Grippers bolt to a 210 kg robot through this part, by ISO 9409-1-160-6-M10: six M10 threads on Ø160 mm, a Ø10 H7 pin hole on the same circle and a Ø100 H7 centring bore. It sits on a reducer's Ø140 mm output, whose front face is zero, forward positive. That has twelve M8 threads on Ø120 mm, at 10° and 30° to either side of three lines 120° apart, a Ø6 mm hole on the same circle, 20° clockwise of one line as seen from the front, for a dowel that is pressed into this part, and a grease outlet in the middle, with an Ø80 mm O-ring round it in the output's face. Fixed parts behind reach forward to -15 within Ø160 mm and to -18 outside it. A gauge with two pins 46 mm apart checks the zero position against a Ø6 mm hole at -52 in a Ø200 mm housing. Peak loads are 2,500 Nm of tilting and 1,500 Nm of twist. 300 a year.

The tool's threads lie outside the reducer's output and need depth, so the rim reaches back round it. The flange is Ø200 and 32 mm thick, from -13 to +19, and clears the fixed parts by 2 and 5 mm. M10 holes drilled 22 mm deep fit in that rim; ahead of the output's face alone they would break through.

At the rear a Ø140 recess, 13 mm deep, centres the flange on the output. In front is the Ø100 bore, 8 mm deep. The twelve M8 heads are sunk 9 mm, below the tool's face. Tilting puts 4 × 2,500 / (12 × 0.12) = 6.9 kN on the worst screw, well under the 25 kN or so that it is tightened to.

The middle has a tapped M10 grease port. A Ø6 hole in the rim, at -6, takes the gauge's second pin.

C45 holds threads that are used at every tool change. The part is turned, drilled and blackened, since paint would spoil its fits.

The model, in FreeCAD:

```python
"""Tool flange, along z from the wrist's centre: the output's front face, the brief's zero, is at z = 238."""

import FreeCAD as App
import Part
from FreeCAD import Vector
from math import cos, radians, sin, tan

LEAD_IN = 0.5  # chamfer on shaft ends, spigots and seats, and on the cut edges that a hand meets
DRILL_CONE = 1 / tan(radians(59))  # depth of a drill's point, by its radius
METRIC = {
    8: (1.25, 6.8, 9, 13, 6, 15),
    10: (1.5, 8.5, 11, 16, 8, 18),
}
SMALL_DOWEL = (6, 18)  # as long as its two blind holes, whose cones hold it captive


def polar(radius, angle):
    return radius * cos(radians(angle)), radius * sin(radians(angle))


def bolt_circle(d, count, first=0):
    return tuple(polar(d / 2, first + 360 * k / count) for k in range(count))


def three_groups(d, *angles):
    """Holes grouped between a reducer's three crankshafts."""
    return tuple(polar(d / 2, 120 * k + a) for k in range(3) for a in angles)


FLANGE_START = 225
FLANGE_FACE = 257  # from the wrist centre
CARRIER_END = 238
RECESS_FLOOR = 249
BOLT_SEAT = 248
CARRIER_BOLTS_D = 120
CARRIER_BOLTS = three_groups(CARRIER_BOLTS_D, -30, -10, 10, 30)
NOSE_D = 200
BORE_D = 140
RECESS_D = 100
TOOL_CIRCLE = 160


def spun(*outline):
    """A half section (radius, z), turned about the z axis."""
    points = [Vector(r, 0, z) for r, z in outline]
    face = Part.Face(Part.makePolygon(points + points[:1]))
    return face.revolve(Vector(0, 0, 0), Vector(0, 0, 1), 360)


def seat(d, top, floor):
    """A machined round recess, from top to floor, with a lead-in at its mouth."""
    r = d / 2
    return spun((0, top), (r + LEAD_IN, top), (r, top - LEAD_IN), (r, floor), (0, floor))


def hole(d, top, bottom, tap=0, thread=0, countersunk=False):
    """A drilled hole, at full diameter from top to bottom; tapped, or reamed."""
    r = d / 2
    way = 1 if bottom > top else -1
    run_out = top + way * thread
    mouth = [(tap / 2, top), (tap / 2, run_out), (r, run_out)] if tap else [(r, top)]
    if countersunk:
        mouth[:1] = (mouth[0][0] + LEAD_IN, top), (mouth[0][0], top + way * LEAD_IN)
    return spun((0, top), *mouth, (r, bottom), (0, bottom + way * r * DRILL_CONE))


def at(tool, spots):
    return [tool.translated(Vector(x, y, 0)) for x, y in spots]


flange = spun(
    (NOSE_D / 2 - LEAD_IN, FLANGE_START),
    (NOSE_D / 2, FLANGE_START + LEAD_IN),
    (NOSE_D / 2, FLANGE_FACE - LEAD_IN),
    (NOSE_D / 2 - LEAD_IN, FLANGE_FACE),
    (RECESS_D / 2 + LEAD_IN, FLANGE_FACE),
    (RECESS_D / 2, FLANGE_FACE - LEAD_IN),
    (RECESS_D / 2, RECESS_FLOOR),
    (0, RECESS_FLOOR),
    (0, CARRIER_END),
    (BORE_D / 2, CARRIER_END),
    (BORE_D / 2, FLANGE_START + LEAD_IN),
    (BORE_D / 2 + LEAD_IN, FLANGE_START),
)

# Counterbores and clearance holes for the screws into the reducer's carrier
cuts = at(seat(METRIC[8][5], FLANGE_FACE, BOLT_SEAT), CARRIER_BOLTS)
cuts += at(hole(METRIC[8][2], BOLT_SEAT, CARRIER_END), CARRIER_BOLTS)

# The tool's threads and dowel hole
tool_thread = hole(METRIC[10][1], FLANGE_FACE, FLANGE_FACE - 22, 10, 17, countersunk=True)
cuts += at(tool_thread, bolt_circle(TOOL_CIRCLE, 6, 30))
cuts += at(hole(10, FLANGE_FACE, FLANGE_FACE - 12, countersunk=True), bolt_circle(TOOL_CIRCLE, 1))

# The hole for the joint's dowel, between its first two screws
dowel_d, dowel_length = SMALL_DOWEL
cuts += at(hole(dowel_d, CARRIER_END, CARRIER_END + dowel_length / 2), [polar(CARRIER_BOLTS_D / 2, -20)])

# One of two holes side by side across a joint, which a gauge with two pins lines up at the joint's zero
zero_hole = hole(6, NOSE_D / 2 + 0.5, NOSE_D / 2 - 8)
zero_hole.Placement = App.Placement(Vector(0, 0, 232), App.Rotation(Vector(1, 0, 0), -90))
cuts.append(zero_hole)

# Grease port
cuts.append(hole(METRIC[10][1], RECESS_FLOOR, CARRIER_END - 6, 10, 14))

result = flange.cut(cuts)
Part.show(result)
```
